The body of a spraying drone has an opening in its flat deck, through which the electronics are serviced. This cover closes it. Positions count from the opening's centre.

- Opening: 168 × 124 mm (x by y), corners of 12 mm radius.
- A foam seal 14 mm wide surrounds it and must be squeezed from 3 to 2 mm; spacers at the screws set this height.
- M3 threads are ready in the deck at (±92, ±71), (±92, 0) and (0, ±71).
- The cover also holds two hook-and-loop straps, 20 mm wide and 1.5 mm thick. They run along x, centred at (±43, −88), each over a span of 72 mm.
- Sockets and a cable beside it limit the cover to x = ±109; in y there is room to ±140.
- Pesticide spray and daily rinsing.
- 200 a year.

The cover must press evenly on foam and keep water out, yet carry straps that need holes. I rout it from 2 mm phenolic laminate: it is flat, doesn't corrode, and needs no tooling at 200 a year.

It is 208 × 240 mm, much longer than the opening, because the strap slots have to lie outside the seal. The seal ends at y = −76 and the slots begin at −77.5, so water that enters them stays on the deck. Each slot is 21 × 3.2 mm for a 20 × 1.5 mm strap. Under the cover the strap lies in the 2 mm gap that the spacers leave.

Eight 3.4 mm holes match the threads. The four between the corners keep the thin sheet from bowing up off the foam. The corners are cut back by 30 mm and rounded.

The part in OpenSCAD (millimetres):

```openscad
// Hatch.

$fn = 96;

PANEL_T = 2;
PLATE_R = 4;
M3_CLEAR = 3.4;
HATCH = [208, 240];
HATCH_CHAMFER = 30;
HATCH_SCREW = [92, 71];
STRAP_X = 43;
STRAP_Y = -88;
STRAP_SPAN = 72;
STRAP_SLOT = [21, 3.2];
CORNERS = [[1, 1], [-1, 1], [-1, -1], [1, -1]];
eps = 0.01;

HATCH_NUTS = [
    for (side = [-1, 1]) [side * HATCH_SCREW.x, 0],
    for (side = [-1, 1]) [0, side * HATCH_SCREW.y]
];
HATCH_SCREWS = concat(
    [for (c = CORNERS) [c.x * HATCH_SCREW.x, c.y * HATCH_SCREW.y]],
    HATCH_NUTS
);

module outline() {
    offset(r = 2 * PLATE_R) offset(delta = -2 * PLATE_R)
        hull() {
            square([HATCH.x - 2 * HATCH_CHAMFER, HATCH.y], center = true);
            square([HATCH.x, HATCH.y - 2 * HATCH_CHAMFER], center = true);
        }
}

module strap_slot() {
    hull()
        for (end = [-1, 1])
            translate([0, end * (STRAP_SLOT[0] - STRAP_SLOT[1]) / 2])
                circle(d = STRAP_SLOT[1]);
}

module hatch() {
    difference() {
        linear_extrude(PANEL_T) outline();

        translate([0, 0, -eps])
            linear_extrude(PANEL_T + 2 * eps) {
                for (p = HATCH_SCREWS)
                    translate(p) circle(d = M3_CLEAR);
                for (c = CORNERS)
                    translate([c[0] * STRAP_X + c[1] * STRAP_SPAN / 2, STRAP_Y])
                        strap_slot();
            }
    }
}

hatch();
```
